In our contact gauge the pointer opens two live switch arms by pushing them sideways. We need the finger that does the pushing. The pointer is earthed metal and the arms are at up to 380 V AC, on separate circuits, so the finger must not join any of them.

Heights are from the pointer's front face. The finger stands at 12.3 mm radius, on a 4.8 mm pad of 0.5 mm aluminium with a 1.7 mm hole. The dial is 1.7 mm behind the pointer's back. The arms are 0.3 mm thick, centred at 9.25 and 16.25 mm height, and each pushes back with up to 0.01 N. Contact carriers pass overhead at 22.1 mm.

The finger sweeps round fixed discs of 9.5 mm radius and must clear them by 1 mm. One degree of pointer travel is 0.37 kPa, so it should hardly bend. It must also be light, as the pointer is balanced. 20,000 a year.

The finger has to insulate along its whole length, so it is all plastic: flame-retardant nylon, since it touches live parts. Some 9 mm of its surface lie between the pointer and the nearer arm, and 6.7 mm between the two arms.

It is a plain round pin, 2.4 mm across at mid-height and 18.5 mm tall. That passes the upper arm by 2 mm and stays 3.6 mm below the carriers. At the upper arm 0.01 N bends it by 0.01 x 16.25³ / (3 x 1500 x 1.6) = 0.006 mm, which doesn't show in the reading. It clears the discs by 1.5 mm and weighs 0.1 g.

The sides taper by 0.6° so that it leaves the mould. This makes the pin 0.07 mm thinner in radius at the upper arm than at the lower, a shift of only 0.13 kPa.

A 1.6 mm stud goes through the pointer and is heat staked behind it to a head 2.6 mm wide and 0.5 mm high. No metal fastener is needed, and 1.2 mm stays free above the dial.

CAD program (CadQuery, mm):

```python
"""Drive pin."""

from math import radians, tan
import cadquery as cq

POINTER_T = 0.5
PEG_D = 2.4
PEG_STUD = 1.6
DRIVE_PIN_L = 18.5

length = DRIVE_PIN_L
sheet = POINTER_T

d, h = 2.6, 0.5
taper = length / 2 * tan(radians(0.6))

result = (
    cq.Workplane("XZ")
    .polyline([
        (0, -sheet - h),
        (d / 2, -sheet - h),
        (d / 2, -sheet),
        (PEG_STUD / 2, -sheet),
        (PEG_STUD / 2, 0),
        (PEG_D / 2 + taper, 0),
        (PEG_D / 2 - taper, length),
        (0, length),
    ])
    .close()
    .revolve(360, (0, 0, 0), (0, 1, 0))
)
```
